- Softens the hit of a swinging steel lever on an adjustable stop screw, and keeps steel off steel.
- Datum: the screw's flat end, about 8.6 mm across. Behind it lies a blind hole, 6 mm wide and 3.5 mm deep, with an inner groove 6.6 mm in diameter from 1.7 to 2.9 mm.
- The lever's flat face first touches 6.5 mm in front of the datum.
- The first 4 mm in front of the datum lie inside an 11 mm bore.
- Each hit: about 0.25 J from the swinging mass, while air goes on pushing the lever with up to 275 N. The force is kept under 780 N. At rest, the same push holds the lever on it.
- It should give only about 0.5 mm at rest, as that shifts the end angle.
- Pushed in by hand and replaced when worn.
- 3,000 a year.

Little give at rest but 0.25 J in a hit calls for a hard elastomer: TPU of 95 Shore A, moulded in one piece.

The head is 8.5 mm in diameter and 6.5 mm long, so it covers the screw's end almost fully. At 780 N its section carries 780 / 52 = 15 MPa. The estimate is 1.6 mm of travel for a full hit, a quarter of its length. The head then swells to about 9.7 mm, inside the 11 mm bore. Both figures, and the 0.5 mm at rest, are to be tested. Over the 1.6 mm the air adds up to 275 N x 1.6 mm = 0.44 J, so the head takes up to 0.69 J, at 430 N on average. If the force rose evenly it would peak at 860 N, over the 780 N allowed, so by this estimate the buffer misses that need. A softer head is no cure, as it would give more at rest. The peak is to be measured too, with the air at full pressure. Until it proves to be under 780 N, the lever must swing a fifth slower: its mass then brings 0.16 J, and the peak falls to about 770 N.

A 6 mm stem fills the blind hole. Its 6.6 mm bead snaps into the groove, with a sloped leading side so that a thumb can push it home. No glue is needed, and a worn buffer pulls out.

A 2.5 mm hole runs right through, which lets trapped air out of the blind hole. The mould parts at the rim of the head, and the small bead strips out of it.

The model, in build123d:

```python
"""Buffer. The origin is under its head, on the screw's flat end; the head points to -Z."""

from build123d import *

EDGE = 0.3
BUFFER_D = 8.5
BUFFER_L = 6.5
BUFFER_BORE = 2.5
BUFFER_STEM_D, BUFFER_SEAT, BUFFER_GROOVE = 6, 3.5, (6.6, 1.7, 2.9)


def half_section(outside, inside):
    """The sketch that is revolved into a turned piece."""
    points = outside + inside[::-1]
    with BuildSketch(Plane.XZ) as sketch:
        Polygon(*[(d / 2, z) for d, z, *_ in points], align=None)
        for d, z, edge in (p for p in points if len(p) == 3):
            corner = sketch.vertices().sort_by_distance((d / 2, z, 0))[0]
            chamfer(corner, edge) if edge > 0 else fillet(corner, -edge)
    return sketch.sketch


with BuildPart() as part:
    bead_d, z0, z1 = BUFFER_GROOVE
    outside = [(BUFFER_D, -BUFFER_L, EDGE), (BUFFER_D, 0), (BUFFER_STEM_D, 0), (BUFFER_STEM_D, z0), (bead_d, z0), (bead_d, z0 + 0.5), (BUFFER_STEM_D, z1),
               (BUFFER_STEM_D, BUFFER_SEAT, EDGE)]
    revolve(half_section(outside, [(BUFFER_BORE, -BUFFER_L), (BUFFER_BORE, BUFFER_SEAT)]), Axis.Z)

result = part.part
```
